This folding arm carries one motor of a small quadcopter and is also its landing foot. Datum: motor axis at x = y = 0, floor at z = 0; angles run from +x.

- Hinge post at (-44.4, -11.4): 6.1 mm across at z = 20.2, narrowing upward by 0.5° a side. A ring supports the arm at z = 20.05.
- Spring tongue at z = 21.3 to 23.6: nose 1.1 mm wide, 45° flanks, at rest 6.6 mm from the hinge axis. It stands at 297° round the hinge with the arm open, 159° folded.
- Folded, another pod of 6.75 mm radius stands at (-8.8, -12.4).
- Motor: 8.5 × 23 mm, base at z = 6.3; sheds 1.3 W to air blown down from above.
- Lamp lens at x = -20.2: flange 18.4 × 5 mm, underside at z = 21.6; body below 16.4 × 3.6 mm.
- Four wires run to the hinge. A cover closes the top from z = 25.2, screwed from below at x = -8.5.
- Landing: 5 N up at the foot.
- Propeller guard, not fitted here: it seats at +x on a lug 4.2 mm wide that reaches 7.7 mm from the motor axis, z = 23 to 24.7, with a recess 3.4 mm wide and 1.3 mm high above it.
- 100,000 a year.

The folded position sets the plan. A straight beam from hinge to motor would pass 9.9 mm from the other pod's axis, yet needs 3.8 + 6.75 = 10.55 mm. I put an elbow 33.8 mm from the motor, which opens a gap of about 1.8 mm.

The elbow costs twist: the foot stands 24.7 mm off the neck's line, so landing gives 5 × 24.7 = 124 N mm. Two crossed ribs, 1.1 mm thick, brace the neck's open wire channel. The beam is 7.6 mm wide and deepens toward the pod.

The knuckle runs with 0.2 mm of play. Its rim, 7.25 mm in radius, has two vee notches that take the tongue on its flanks and keep it bent by 0.25 mm.

Five crush ribs grip the motor's foot. Above them a 0.4 mm gap carries air down to slots in both flanks, and a groove takes the leads up.

ABS is injection moulded, with slides for the side openings. The open top lets lens, lamp board, motor and wires go in from above.

The part in FreeCAD (millimetres):

```python
"""Front left arm."""

import math
import FreeCAD as App
import Part
from FreeCAD import Vector

ROTOR_X, ROTOR_Y = 75, 57
HINGE_X, FRONT_HINGE_Y = 36.4, -32.3
FRONT_SWEEP = 47  # of the front arm beyond its elbow
FRONT_FOLD = 138
WALL, RIB = 1.1, 1.0
SMALL_SCREW = (1.4, 6, 2.7, 1.15)
POST_D, POST_PLAY, EYE_OUT, EYE_TOP, HINGE_PLAY = 5.9, 0.2, 4.1, 30.8, 0.15  # the knuckle's eye rises over the wires, and has the post's taper
RIM_R = 7.25
RIM_Z = 21.6
RIM_HIGH = 1.7
DETENT_DEPTH = 0.4
DETENT_FLANK = 45
FRONT_DETENT = 250  # where the tongue stands round the left hinge
TONGUE_NOSE = 1.1
WIRE_SLOT, WIRE_GATE = (50, 112), 77  # angles from the neck: where the wires rise through the cover, and where this slot is open to the side
FORK_SLOT = 1.5
ARM_BOTTOM, ARM_CHINE, ARM_SPLIT, ARM_TOP, ARM_HALF = 20.2, 22.2, 25.2, 27.8, 3.8
ARM_LEVELS = [(ARM_BOTTOM, -0.85), (ARM_CHINE, -0.04), (ARM_SPLIT, 0)]  # height, and how far the side stands out
KNUCKLE_R, NECK = 6.4, 11.5
HAUNCH = [(-13, ARM_HALF, ARM_BOTTOM), (-10.8, 3.8, 19.8), (-8.6, 3.9, 18.8), (-6.8, 4.2, 17.2), (-5.4, 4.6, 15), (-4.2, 4.9, 11.5)]  # x, half width, underside
POD_R = 6.05
SLEEVE_R = 6.75
POD_TOP = 28.3
COLLAR_R = 5.6
FOOT_R, FOOT_TOP, FOOT_EDGE = 4.9, 6.6, 2.6
SLEEVE_HALF, SLEEVE = 7.05, [(2, 3.4), (7, 4.2), (12, 5.0), (15.4, 5.95), (18.4, 7.0), (22, 8.6), (26, 10.5)]  # height, reach along the arm: the arches of the pod's sleeve
FLUTE_WIDE, FLUTE_R, FLUTE_TOP, POD_VENT_Z = 1.8, 5.45, 13.3, 5.2  # the slots in the pod's flanks lay the motor's can bare
AIR_GAP = 0.4
LUG_WIDE, LUG_R, LUG_Z, LUG_HIGH, LUG_RECESS = 4.2, 7.7, 23, 1.7, (3.4, 1.3, 5.85)  # the seat of a propeller guard
LIGHT_X = -20.2
LIGHT_LENGTH = 16.4
LIGHT_WIDE = 3.6
BEZEL_BOTTOM = 19.5
ARM_SCREW_X, ARM_SCREW_SEAT = -8.5, 20.4
CHANNEL_FLOOR = 21.6
COVER_SECTOR = 50
NECK_BRACE, BRACE_TOP = [(5, 4.7), (14.6, -3.2)], 24.8  # crossed ribs in the front arm's neck, from its hinge: they take the twist of a landing
GRIP_X, GRIP_Z = -30.7, 24.6  # a fork pinches the wires before the hinge
MOTOR_WIRE_D = 0.8
MOTOR_D = 8.5
MOTOR_LENGTH = 23
MOTOR_TOP = 29.3
CRUSH = 0.1  # how far each rib of its seat stands into it
NECK_TAPER = math.degrees(math.asin((KNUCKLE_R - ARM_HALF) / NECK))
POST_TOP = EYE_TOP + HINGE_PLAY
MOTOR_BOTTOM = MOTOR_TOP - MOTOR_LENGTH

ORIGIN, Z_AXIS = Vector(0, 0, 0), Vector(0, 0, 1)

# The hinge and the elbow in the arm's frame
HINGE = App.Rotation(Z_AXIS, FRONT_SWEEP).multVec(Vector(HINGE_X - ROTOR_X, FRONT_HINGE_Y + ROTOR_Y, 0))
ELBOW = Vector(-(ROTOR_Y + FRONT_HINGE_Y) / math.sin(math.radians(FRONT_SWEEP)), 0, 0)


def polar(radius, angle, z=0.0):
    return Vector(radius * math.cos(math.radians(angle)), radius * math.sin(math.radians(angle)), z)


def tan(degrees):
    return math.tan(math.radians(degrees))


def rounded_edges(corners):
    """A closed outline through corners (point, radius)."""
    ends, edges = [], []
    for (before, _), (at, radius), (after, _) in zip(corners[-1:] + corners, corners, corners[1:] + corners[:1]):
        if not radius:
            ends.append([at])
            continue
        a, b = (before - at).normalize(), (after - at).normalize()
        half = a.getAngle(b) / 2
        leg = radius / math.tan(half)
        ends.append([at + a * leg, at + (a + b).normalize() * (radius / math.sin(half) - radius), at + b * leg])
    for here, there in zip(ends, ends[1:] + ends[:1]):
        if len(here) > 1:
            edges.append(Part.Arc(*here).toShape())
        edges.append(Part.makeLine(here[-1], there[0]))
    return edges


def block(x0, x1, y0, y1, true_z, other_z, draft=0.0):
    """An upright block whose sides hold at true_z; it narrows by the draft toward other_z."""
    def outline(grow, z):
        a, b, c, d = x0 - grow, x1 + grow, y0 - grow, y1 + grow
        return Part.makePolygon([Vector(a, c, z), Vector(b, c, z), Vector(b, d, z), Vector(a, d, z), Vector(a, c, z)])

    return Part.makeLoft([outline(0, true_z), outline(-tan(draft) * abs(other_z - true_z), other_z)], True, True)


def peg(at, diameter, true_z, other_z, draft=0.0):
    """An upright pin whose diameter holds at true_z; it narrows by the draft toward other_z."""
    length, base, way = abs(other_z - true_z), Vector(at[0], at[1], true_z), Vector(0, 0, other_z - true_z)
    if draft:
        return Part.makeCone(diameter / 2, diameter / 2 - tan(draft) * length, length, base, way)
    return Part.makeCylinder(diameter / 2, length, base, way)


def turned(points, start=0.0, sweep=360.0):
    """A solid of revolution about z from anticlockwise corners (r, z and maybe a radius)."""
    edges = rounded_edges([(polar(p[0], start, p[1]), sum(p[2:])) for p in points])
    return Part.Face(Part.Wire(edges)).revolve(ORIGIN, Z_AXIS, sweep)


def side_prism(points, x0=-70.0, x1=70.0):
    """A side view (y, z), extruded along x."""
    corners = [Vector(x0, y, z) for y, z in points]
    return Part.Face(Part.makePolygon(corners + corners[:1])).extrude(Vector(x1 - x0, 0, 0))


def fork_slot(x, y, z, long=3):
    """Across a rib that stands along y: it takes two motor wires side by side at the height z, over the lamp wires."""
    half, floor, throat = FORK_SLOT / 2, z - 0.7, z + 0.45
    return side_prism([(y - half + 0.03, floor), (y + half - 0.03, floor), (y + half, throat), (y + half + 0.5, throat + 1.5), (y - half - 0.5, throat + 1.5), (y - half, throat)], x - long / 2, x + long / 2)


def beam_outline(out, z, end=HAUNCH[0][0]):
    """The arm's plan from the knuckle to the haunch."""
    hinge, elbow, way = HINGE + Vector(0, 0, z), ELBOW + Vector(0, 0, z), FRONT_SWEEP
    sides, taper = [], math.radians(NECK_TAPER)
    for side in (-1, 1):
        touch = hinge + polar(KNUCKLE_R + out, way + side * (90 - NECK_TAPER))
        neck = touch + polar(((KNUCKLE_R + out) * math.cos(taper) - ARM_HALF - out) / math.sin(taper), way - side * NECK_TAPER)
        bend = elbow + polar((ARM_HALF + out) / math.cos(math.radians(way / 2)), way / 2 + side * 90)
        sides.append([(touch, 0), (neck, 0), (bend, 3.5 + side * (1.5 + out)), (Vector(end, side * (ARM_HALF + out), z), 0)])
    edges = rounded_edges(sides[0] + sides[1][::-1])
    knuckle = Part.Arc(sides[1][0][0], hinge + polar(KNUCKLE_R + out, way + 180), sides[0][0][0]).toShape()
    return Part.Wire([*edges[:-1], knuckle])


def beam():
    """The arm's skin below its split."""
    sections = []
    for x, half, under in HAUNCH:
        drop = ARM_BOTTOM - under
        side = [(half + out * (1 + drop / 5), z - drop * (1 - 0.12 * (z - ARM_BOTTOM)) * (z < ARM_SPLIT)) for z, out in ARM_LEVELS]
        corners = [Vector(x, y, z) for y, z in side] + [Vector(x, -y, z) for y, z in side[::-1]]
        sections.append(Part.makePolygon(corners + corners[:1]))
    skin = Part.makeLoft([beam_outline(out, z) for z, out in ARM_LEVELS], True, True)
    return skin.fuse(Part.makeLoft(sections, True, False, False, 8))


def pod():
    arches = []
    for z, reach in SLEEVE:
        # an ellipse that starts on the pod's flank
        stretch = App.Matrix(0, -reach, 0, 0, SLEEVE_HALF + 0.006 * z, 0, 0, 0, 0, 0, 1, z, 0, 0, 0, 1)
        arches.append(Part.Wire(Part.makeCircle(1).transformGeometry(stretch).Edges))
    sleeve = Part.makeLoft(arches, True, False, False, 8)
    sleeve = sleeve.common(turned([(0, 2.6), (FOOT_R + 0.1, 2.6), (SLEEVE_R - 0.28, FOOT_TOP - 0.2), (SLEEVE_R, ARM_SPLIT), (0, ARM_SPLIT)], 180))
    return sleeve.fuse(turned([(0, 0), (FOOT_R, 0, FOOT_EDGE), (POD_R - 0.1, FOOT_TOP), (POD_R + 0.2, ARM_SPLIT), (0, ARM_SPLIT)], 90))


def pod_shoulder(start, sweep):
    return turned([(0, ARM_SPLIT), (SLEEVE_R, ARM_SPLIT), (COLLAR_R + 0.1, POD_TOP), (0, POD_TOP)], start, sweep)


def slot_shape(length, wide, z, x=LIGHT_X):
    corners = [(x - length / 2, -wide / 2), (x + length / 2, -wide / 2), (x + length / 2, wide / 2), (x - length / 2, wide / 2)]
    return Part.Wire(rounded_edges([(Vector(cx, cy, z), wide * 0.4) for cx, cy in corners]))


def detent_notches():
    """Where the tongue meets the rim, open and folded, as angles in the arm's frame."""
    first = FRONT_DETENT + FRONT_SWEEP
    return sorted([first, first - FRONT_FOLD])


def detent_notch():
    """A vee that takes the tongue's nose on its flanks; its top is sloped, so that the tongue can come down into it from above."""
    def vee(deeper, z):
        floor, spread = RIM_R - DETENT_DEPTH - 0.1 - deeper, 1 / tan(DETENT_FLANK)
        half = TONGUE_NOSE / 2 - 0.1 * spread
        corners = [Vector(floor, -half, z), Vector(floor + 2, -half - 2 * spread, z), Vector(floor + 2, half + 2 * spread, z), Vector(floor, half, z)]
        return Part.makePolygon(corners + corners[:1])

    return Part.makeLoft([vee(0, RIM_Z - 0.5), vee(0, RIM_Z + RIM_HIGH - 0.5), vee(0.25, RIM_Z + RIM_HIGH + 0.05)], True, True)


def pod_windows():
    """The slots in both flanks and the recess over the lug."""
    vents = [Part.makeBox(FLUTE_WIDE, 6, FLUTE_TOP - POD_VENT_Z, Vector(-FLUTE_WIDE / 2, y, POD_VENT_Z)) for y in (2.5, -8.5)]
    wide, high, radius = LUG_RECESS
    recess = Part.makeBox(4, wide, high, Vector(4, -wide / 2, LUG_Z + LUG_HIGH))
    return [*vents, recess.cut(peg((0, 0), 2 * radius, LUG_Z, POD_TOP))]


def arm_screw_well():
    return peg((ARM_SCREW_X, 0), SMALL_SCREW[2] + 0.15, ARM_SCREW_SEAT, 12, -1)


def wire_grip(edge_z, root_z):
    return block(GRIP_X - RIB / 2, GRIP_X + RIB / 2, -5, 5, edge_z, root_z, -0.5)


def at_hinge(shape):
    """From a frame on the hinge, with x along the neck."""
    return shape.rotated(ORIGIN, Z_AXIS, FRONT_SWEEP).translated(HINGE)


def both_sides(corners, start, end):
    """A sector of a ring, on either side of the neck."""
    return [turned(corners, first, end - start) for first in (start, -end)]


def post_radius(z):
    return POST_D / 2 + tan(0.5) * (POST_TOP - z)


def knuckle_bore(low, high, lead_in):
    r = [post_radius(z) + POST_PLAY / 2 for z in (low + lead_in, high)]
    return turned([(0, low), (r[0] + lead_in, low), (r[0], low + lead_in), (r[1], high), (0, high)])


def neck_braces():
    (x0, y0), (x1, y1) = NECK_BRACE
    length, angle = math.hypot(x1 - x0, y1 - y0), math.degrees(math.atan2(y1 - y0, x1 - x0))
    brace = block(0, length, -WALL / 2, WALL / 2, BRACE_TOP, ARM_BOTTOM, -0.5)
    return [brace.rotated(ORIGIN, Z_AXIS, side * angle).translated(Vector(x0, side * y0, 0)) for side in (1, -1)]


def motor_room():
    """The bore with the motor's ledge and an air gap round its can, and the groove that its leads rise in."""
    r, groove, top = MOTOR_D / 2 + AIR_GAP, MOTOR_D / 2 + MOTOR_WIRE_D + 0.03, POD_TOP + 1
    bore = turned([(0, 1.2), (3.7, 1.2, 1.2), (3.8, MOTOR_BOTTOM), (r - 0.05, MOTOR_BOTTOM), (r + 0.16, top), (0, top)], 180)
    return bore.fuse(turned([(0, MOTOR_BOTTOM - 3.3), (3.9, MOTOR_BOTTOM - 3.3), (groove, MOTOR_BOTTOM - 0.5), (groove + 0.21, top), (0, top)], 167, 26))


def make_arm():
    notches = detent_notches()

    channel = Part.makeLoft([beam_outline(-WALL - 0.06, CHANNEL_FLOOR, -3), beam_outline(-WALL, ARM_SPLIT + 0.1, -3)], True, True)
    channel = channel.cut(peg(HINGE, 2 * EYE_OUT, ARM_SPLIT + 1, ARM_BOTTOM, -0.6))
    channel = channel.cut(wire_grip(ARM_SPLIT + 1, ARM_BOTTOM).cut(fork_slot(GRIP_X, 0, GRIP_Z)))
    for brace in neck_braces():
        channel = channel.cut(at_hinge(brace))

    arm = pod().fuse(beam()).fuse(pod_shoulder(COVER_SECTOR - 180, 360 - 2 * COVER_SECTOR))
    rim = turned([(KNUCKLE_R - 0.8, RIM_Z), (RIM_R, RIM_Z), (RIM_R, RIM_Z + RIM_HIGH), (KNUCKLE_R - 0.8, RIM_Z + RIM_HIGH)], notches[0] - 21, notches[1] - notches[0] + 42)
    for a in notches:
        rim = rim.cut(detent_notch().rotated(ORIGIN, Z_AXIS, a))
    arm = arm.fuse(rim.translated(HINGE))
    lug = peg((0, 0), 2 * LUG_R, LUG_Z, LUG_Z + LUG_HIGH).common(block(5, 9, -LUG_WIDE / 2, LUG_WIDE / 2, LUG_Z - 1, ARM_SPLIT))
    arm = arm.fuse(lug)
    bezel = Part.makeLoft([slot_shape(LIGHT_LENGTH + 2.9, LIGHT_WIDE + 2.2, ARM_BOTTOM + 0.2), slot_shape(LIGHT_LENGTH + 1.8, LIGHT_WIDE + 1.7, BEZEL_BOTTOM)], True, True)
    arm = arm.fuse(bezel)
    arm = arm.cut(motor_room()).cut(channel)

    inner = KNUCKLE_R - WALL + 0.02  # two cheeks shut the cover's wire gates, and key the cover
    for cheek in both_sides([(inner, ARM_SPLIT), (KNUCKLE_R, ARM_SPLIT), (KNUCKLE_R - 0.12, ARM_TOP), (inner + 0.04, ARM_TOP)], WIRE_GATE + 1, WIRE_SLOT[1] - 1):
        arm = arm.fuse(at_hinge(cheek))

    # crush ribs grip the motor's foot; the cover's collar centres its top
    crush_rib = [(MOTOR_D / 2 - CRUSH, MOTOR_BOTTOM - 0.2), (5, MOTOR_BOTTOM - 0.2), (5, 15), (4.75, 15), (MOTOR_D / 2 - CRUSH, MOTOR_BOTTOM + 2.9)]
    for k in range(5):
        arm = arm.fuse(turned(crush_rib, 72 * k - 4, 8))

    flute = side_prism([(FLUTE_R, 2), (8, 2), (8, FLUTE_TOP + 4), (SLEEVE_R + 0.05, FLUTE_TOP + 4), (SLEEVE_R - 0.45, FLUTE_TOP), (FLUTE_R + 0.17, FLUTE_TOP)])
    flute = flute.common(block(-FLUTE_WIDE / 2 - 0.1, FLUTE_WIDE / 2 + 0.1, 0, 9, 1, ARM_BOTTOM, 0.8))
    for angle in (0, 180):
        arm = arm.cut(flute.rotated(ORIGIN, Z_AXIS, angle))

    for tool in [*pod_windows(), arm_screw_well(), peg((ARM_SCREW_X, 0), SMALL_SCREW[0] + 0.2, ARM_BOTTOM - 1, ARM_SPLIT)]:
        arm = arm.cut(tool)
    arm = arm.cut(Part.Face(slot_shape(LIGHT_LENGTH + 0.2, LIGHT_WIDE + 0.2, BEZEL_BOTTOM - 1)).extrude(Vector(0, 0, 4)))
    arm = arm.cut(at_hinge(knuckle_bore(ARM_BOTTOM - 0.1, ARM_SPLIT + 0.2, 0.4)))
    return arm.removeSplitter()


result = make_arm()
Part.show(result)
```
